- Supports and locates the free end of an M.2 SSD above a circuit card. The SSD's other end sits in a socket whose spring contacts push the free end up.
- Heights are from the card's top face, in mm. All features share the axis of the card's hole.
- Card: 1.57 thick, with a 3.0 plain hole in a flat copper ring of 5.1. The part must stay on the ring.
- SSD: underside at 2.5, 0.8 thick. Its end has a half-round notch of 3.5 on the hole's axis, open away from the socket. It may back out by 0.3 at most.
- Screws in the kit: two M2 × 2, with flat 5 mm heads 0.7 high, tightened to 0.1 N·m. Only 1 mm is free under the card.
- The owner moves the part between holes for other SSD lengths, and must not be able to seat it upside down. It stays on the card when the SSD comes off.
- Needed: 10,000 a year, one per card.

Since the part must stay put when the SSD comes off, each joint gets its own screw: M2 is tapped right through, for one screw from below and one from above.

It is turned from 5 mm C360 brass bar, which cuts and taps cleanly. The body keeps the bar's diameter, fits the 5.1 ring and is 2.5 high, so the SSD lies level.

Below it, a 2.85 spigot centres the part in the hole. It is 1.3 long, 0.27 less than the card, so the lower head clamps the card. Above, a 3.2 collar stands 0.6 into the notch, 0.2 less than the SSD's thickness, so the upper head clamps too. Play is 0.075 + 0.15 = 0.23, within 0.3. The collar won't pass the 3.0 hole, so the part can't seat upside down.

The spigot's wall is the weak section. At 0.1 N·m the screw pulls about 250 N over 3.2 mm², or 77 MPa, well below the brass's yield.

A 0.2 chamfer on the collar leads it into the notch.

The model, in CadQuery:

```python
"""Standoff."""

import cadquery as cq

SSD_LIFT = 2.5  # room under the module
STANDOFF_HOLE_D = 3
STANDOFF_D, EDGE_BREAK = 5, 0.1
SPIGOT_D, SPIGOT_L = STANDOFF_HOLE_D - 0.15, 1.3  # centres it in the card
COLLAR_D, COLLAR_H, COLLAR_CHAMFER = 3.2, 0.6, 0.2  # stands in the 3.5 notch of an M.2 module
THREAD_D = 2

standoff = (
    cq.Workplane("XY")
    .circle(STANDOFF_D / 2)
    .extrude(SSD_LIFT)
    .edges("%CIRCLE")
    .chamfer(EDGE_BREAK)
    .faces(">Z")
    .workplane()
    .circle(COLLAR_D / 2)
    .extrude(COLLAR_H)
    .faces(">Z")
    .edges()
    .chamfer(COLLAR_CHAMFER)
    .faces("<Z")
    .workplane()
    .circle(SPIGOT_D / 2)
    .extrude(SPIGOT_L)
    .faces("<Z")
    .edges()
    .chamfer(EDGE_BREAK)
    .faces(">Z")
    .workplane()
    .cskHole(THREAD_D, THREAD_D + 2 * EDGE_BREAK, 90)
)

result = standoff
```
